A ball screw is held endways by a pair of bearings. This nut draws a spacer against their inner rings and must not work loose under reversing thrust.

- Thread on the screw: M12 × 1, reaching 17 mm outward from the spacer's face. A plain 10 mm stub goes on for another 12 mm.
- The spacer is 16 mm in diameter.
- The nut sits in a 33 mm bore and is tightened from the stub's end, with an ordinary socket. The bore's floor stands still, level with the spacer's face, and has a 24 mm opening round the spacer for a seal.
- It is then locked by a key through a 5 mm hole in the side, 7 mm outward from the spacer's face. Locking must not damage the thread, as the nut has to come off for service.
- Nothing may stick out sideways, since it turns at 3,000 rpm.
- Thrust up to 2.1 kN either way.
- Two in each machine, 1,200 a year.

I start from hexagon bar, 22.225 mm across flats, so the wrench flats come free. What remains is turning, threading and one cross hole. C45, blackened, is strong enough by far: the thread carries the thrust of 2.1 kN on top of the nut's own tightening, which at 10 N m is about 5 kN. Sixteen turns share these 7.1 kN, about 440 N each on average.

The nut is 16 mm long. That uses nearly all of the thread and brings the hexagon out over it, where a socket that has to swallow the stub still gets a grip. Across its corners it measures 25.7 mm, which leaves 3.7 mm all round for the socket's wall. Cones at both ends break the corners, and the inner one keeps the nut 0.6 mm off the bore's floor.

An M3 hole in one flat, 9 mm from the outer face, lines up with the key hole. The wall there is 5.1 mm: room for a 1 mm copper pad, which spares the thread, and a 4 mm set screw that ends just below the flat.

The model, in CadQuery:

```python
"""Locknut. M12 x 1, so long that a common socket reaches it over the screw's stub.

z = 0 is its outer face, toward the stub's end; the face at z = 16 bears on the spacer.
"""

import math
import cadquery as cq

JOURNAL_D = 12
LOCKNUT_L = 16
LOCKNUT_AF = 22.225
SET_SCREW_AT = 9
SET_SCREW_D = 3


def locknut_profile():
    """The cones that break the hexagon's corners, as (radius, z)."""
    r, cone = LOCKNUT_AF / 2 - 0.3, 3
    return [(r, 0), (r + cone, cone / 2), (r + cone, LOCKNUT_L - cone / 2), (r, LOCKNUT_L)]


turned = (
    cq.Workplane("XZ")
    .polyline([(JOURNAL_D / 2, 0), *locknut_profile(), (JOURNAL_D / 2, LOCKNUT_L)])
    .close()
    .revolve(360, (0, 0), (0, 1))
)

set_screw_hole = (
    cq.Workplane("XZ", origin=(0, LOCKNUT_AF / 2, SET_SCREW_AT))
    .circle(SET_SCREW_D / 2)
    .extrude(LOCKNUT_AF / 2 - JOURNAL_D / 2 + 1)
)

result = (
    cq.Workplane("XY")
    .polygon(6, LOCKNUT_AF / math.cos(math.radians(30)))
    .extrude(LOCKNUT_L)
    .intersect(turned)
    .cut(set_screw_hole)
)
```
